A robot's tool drive rides in this link, measured from where its swing axis (y, left) crosses the tool axis (x, forward); it swings 120° each way in a fork 73 mm wide (86 beyond 48 mm radius), whose back wall, 59 mm away, slopes back. On the left it takes a reducer with a 60 mm spigot seated at y 25, an 80 mm flange and M3 threads on a 54 mm circle every 20°, and its shaft's 13 x 4 mm bearing; on the right a 75 x 7 mm bearing; and in front a 78 mm adapter rim seated at x 51.5, held with the tool reducer by eight M3 on 71 mm, whose motor, 40 mm square but for a round 39 mm encoder as its last 21 mm, reaches back to x −32. Peak torques are 37 N m (swing) and 19 (tool), wires enter through the right bearing, and the earth wire ends under an M3 screw beside the encoder. A 3 mm gauge pin through the fork's right cheek, 40.5 mm behind the swing axis, finds the swing's zero; a steel shield, 66 x 0.5 mm, under the heads of the swing reducer's screws keeps its grease from the motor; and 300 bodies are needed yearly.

The body is mostly a room for the motor with four precise seats round it, so it is sand-cast in A356 round one core, and its seats and side faces are milled.

- **Barrel 89 mm across and 70 wide.** It leaves 1.5 mm to each side of the fork and swings clear of the back wall.
- **Web of 4 mm between reducer and motor.** It runs from y 25 to 21, and the motor's flank is at y 20.
- **Eight M3 in two groups, above and below the motor.** Their heads start 20.6 mm from the middle, just outside the motor's 20. At 3.3 kN each they hold 8 × 3.3 × 0.15 × 27 = 107 N m by friction, against 37.
- **Opening of 67 mm inside the right bearing.** Cutter, screws and wires reach the web through it, and it leaves a 4 mm shoulder for the bearing.
- **Front collar of 82 mm.** It leaves 2 mm of wall round the 78 mm seat, and more behind it, where the M3 threads are.

The part in CadQuery (millimetres):

```python
"""Wrist body."""

import math
import cadquery as cq

LEFT = (0, 1, 0)
RIGHT = (0, -1, 0)
FRONT = (1, 0, 0)
LEAD_IN = 0.5
LIGHTLY_SEATED = 0.01  # play of the reducer shaft's small bearing in its seat
ZERO_PIN, ZERO_DEPTH = 3, 4  # a gauge pin drops through one link into the next where the axis reads zero
M3, M3_DRILL, M3_CLEARANCE, M3_PITCH = 3, 2.5, 3.4, 0.5

J5_UNIT_OD, J5_SPLINE_D, J5_SPLINE_PCD = 80, 60, 54
J5_UNIT_Y = 25
J5_INPUT_TAIL_D, J5_INPUT_TAIL_DEPTH = 13, 3.2  # with the shaft's end float
J5_BEARING_SEAT, J5_BEARING_WIDTH = 74.96, 7  # the aluminium still grips the outer ring at 70 C
J5_ZERO_R = 40.5
J6_RING = 78
J6_PCD = 71
WRIST_R, WRIST_HALF, COLLAR_D, COLLAR_X, WRIST_FLAT_R = 44.5, 35, 82, 62, 50
J6_SEAT_X, J6_MOTOR_X, WRIST_WEB_Y = 51.5, 44, 21
J6_ANGLES = [a + half for half in (0, 180) for a in (-45, -15, 15, 45)]
J5_SPLINE_ANGLES = [a + half for half in (0, 180) for a in (60, 80, 100, 120)]
SHIELD_T = 0.5
WRIST_EARTH, WRIST_EARTH_BOSS = (-31, 16.5, 17.5), 8  # beside the J6 encoder


def polar(r, angle):
    return r * math.cos(math.radians(angle)), r * math.sin(math.radians(angle))


def seat(at, out, d, depth):
    """A round seat with its mouth at `at`, open toward `out`, with a lead-in."""
    at, inward = cq.Vector(at), cq.Vector(out) * -1
    bore = cq.Solid.makeCylinder(d / 2, depth, at, inward)
    lead_in = cq.Solid.makeCone(d / 2 + LEAD_IN, d / 2, LEAD_IN, at, inward)
    return cq.Workplane(obj=bore).union(cq.Workplane(obj=lead_in))


def tapped(plane, points, depth):
    """M3 holes into the back of the plane. Threads are drawn at their major diameter."""
    drill = plane.pushPoints(points).circle(M3_DRILL / 2).extrude(-(depth + 2 * M3_PITCH))
    thread = plane.pushPoints(points).circle(M3 / 2).extrude(-depth)
    return drill.union(thread)


# the barrel, with draft
edge = 0.8 - WRIST_R
barrel = (
    cq.Workplane("XY")
    .polyline([(edge, -WRIST_HALF), (-WRIST_R, 0), (edge, WRIST_HALF), (0, WRIST_HALF), (0, -WRIST_HALF)])
    .close()
    .revolve(360, (0, 0, 0), (0, 1, 0))
)
collar = (
    cq.Workplane("XZ")
    .polyline([(5, 0), (5, 34), (42, COLLAR_D / 2), (COLLAR_X, COLLAR_D / 2), (COLLAR_X, 0)])
    .close()
    .revolve(360, (0, 0, 0), (1, 0, 0))
)
wrist = barrel.union(collar)

# flats at the ends of the barrel
wrist = wrist.cut(cq.Workplane("XZ", origin=(0, 50, 0)).circle(WRIST_FLAT_R).extrude(50 - WRIST_HALF))
wrist = wrist.cut(cq.Workplane("XZ", origin=(0, -WRIST_HALF, 0)).circle(WRIST_FLAT_R).extrude(50 - WRIST_HALF))

# room inside, around the boss of the earth screw
boss = cq.Workplane("YZ", origin=WRIST_EARTH).circle(WRIST_EARTH_BOSS / 2).extrude(-10)
room = cq.Workplane("XY").box(80, 48, 43).edges("|X").fillet(4).translate((6.5, -3, 0)).cut(boss)
wrist = wrist.cut(room)

# reducer recess and spline pilot
wrist = wrist.cut(
    cq.Workplane("XZ", origin=(0, WRIST_HALF, 0)).circle(J5_UNIT_OD / 2 + 1).extrude(WRIST_HALF - J5_UNIT_Y - 3.5)
)
wrist = wrist.cut(seat((0, J5_UNIT_Y + 3.5, 0), LEFT, J5_SPLINE_D, 3.5))

# bearing seat and inner face
wrist = wrist.cut(seat((0, -WRIST_HALF, 0), RIGHT, J5_BEARING_SEAT, J5_BEARING_WIDTH))
wrist = wrist.cut(
    cq.Workplane("XZ", origin=(0, WRIST_WEB_Y, 0))
    .circle(67 / 2)
    .extrude(WRIST_HALF - J5_BEARING_WIDTH + WRIST_WEB_Y)
)

# input bearing seat and relief
wrist = wrist.cut(seat((0, J5_UNIT_Y, 0), LEFT, J5_INPUT_TAIL_D + LIGHTLY_SEATED, J5_INPUT_TAIL_DEPTH))
spline_face = cq.Workplane("XZ", origin=(0, J5_UNIT_Y, 0))
wrist = wrist.cut(spline_face.circle(11 / 2).extrude(J5_UNIT_Y - WRIST_WEB_Y))

# J5 zero, drilled and reamed
zero = cq.Workplane("XZ", origin=(-J5_ZERO_R, -WRIST_HALF, 0))
wrist = wrist.cut(
    zero.circle((ZERO_PIN - 0.2) / 2)
    .extrude(-(ZERO_DEPTH + 1))
    .union(zero.circle(ZERO_PIN / 2).extrude(-ZERO_DEPTH))
)

# J6 reducer seat and adapter recess
wrist = wrist.cut(seat((COLLAR_X, 0, 0), FRONT, J6_RING, COLLAR_X - J6_SEAT_X))
j6_face = cq.Workplane("YZ", origin=(J6_SEAT_X, 0, 0))
wrist = wrist.cut(j6_face.circle(63 / 2).extrude(-(J6_SEAT_X - J6_MOTOR_X + 0.5)))

# spline screws
wrist = wrist.cut(
    spline_face.pushPoints([polar(J5_SPLINE_PCD / 2, a) for a in J5_SPLINE_ANGLES])
    .circle(M3_CLEARANCE / 2)
    .extrude(J5_UNIT_Y - WRIST_WEB_Y + SHIELD_T)
)

# earth screw
wrist = wrist.cut(tapped(cq.Workplane("YZ", origin=WRIST_EARTH), [(0, 0)], 5))

# J6 screws, their angles counted from the top
wrist = wrist.cut(tapped(j6_face, [polar(J6_PCD / 2, 90 - a) for a in J6_ANGLES], 8))

result = wrist
```
